The lapped reference plate of a measuring fixture has a bare front edge, just where the fixture gets knocked when it is put into a machine. A replaceable guard is wanted there.

Heights are above the platform, widths from the centreline, in mm.
- The plate's edge runs from z 9.5 to 16 and is 225 wide. It has M3 threads at x 0 and ±64.5, z 12.2.
- Wafers lie on the plate's top face and slide in over the edge, so nothing may reach z 16.
- The guard must stay clear of the platform at z 0.
- The front frame above starts at z 20.5. Its outline, carried on downward, slopes from (±119.5, 38.5) to (±96, 8.5); the guard's ends follow it.
- Knocks of about 50 N; no protruding heads.
- Isopropanol wipes; 40 a year.

The guard is a strip of 6061-T6, 4 mm thick, milled, tumbled and anodised. Its top is at z 15.9, so it covers the plate's edge almost to the corner but stays 0.1 mm under the face on which wafers lie. Its lower side is at z 8.5, 1 mm below the plate, and well off the platform.

The ends follow the frame's slope, which makes the bar 204 mm long at the top and 192 mm at the bottom. The last 11 to 16 mm of the plate's edge on each side therefore stay bare; I accept that for the common outline.

Three countersunk M3 screws hold it, with heads just under the surface. Countersinks of 6.8 mm fit in the 7.4 mm height with little to spare, so the screw line has to sit at mid-height.

The part in CadQuery (millimetres):

```python
"""Front bar, lying on its back: y is the height above the platform, z = 0 the face against the plate's edge."""

import cadquery as cq

CLEAR = {2: 2.4, 3: 3.4, 4: 4.5}
CSK_D = 6.8
RAIL_H = 9.5
REF_T = 6.5
REF_HEIGHT = 181.04
REF_Z = RAIL_H + REF_T
HEIGHT = REF_Z + REF_HEIGHT
TRUSS_T, TRUSS_X, TRUSS_H, TRUSS_BEVEL = 4, 119.5, 180, (23.5, 30)
BAR_TOP_Z = 15.9
BAR_SCREWS = [(64.5 * i, 12.2) for i in (-1, 0, 1)]


def octagon():
    """The outline that the front frame (the truss) and this bar share."""
    (bevel_x, bevel_z), low, high = TRUSS_BEVEL, (HEIGHT - TRUSS_H) / 2, (HEIGHT + TRUSS_H) / 2
    half = [(TRUSS_X - bevel_x, low), (TRUSS_X, low + bevel_z), (TRUSS_X, high - bevel_z), (TRUSS_X - bevel_x, high)]
    return cq.Workplane("XY").polyline(half + [(-x, z) for x, z in reversed(half)]).close()


result = (
    octagon()
    .extrude(TRUSS_T)
    .intersect(cq.Workplane("XY").rect(2 * TRUSS_X, 2 * BAR_TOP_Z).extrude(TRUSS_T))
    .faces(">Z")
    .workplane(origin=(0, 0, TRUSS_T))
    .pushPoints(BAR_SCREWS)
    .cskHole(CLEAR[3], CSK_D, 90)
)
```
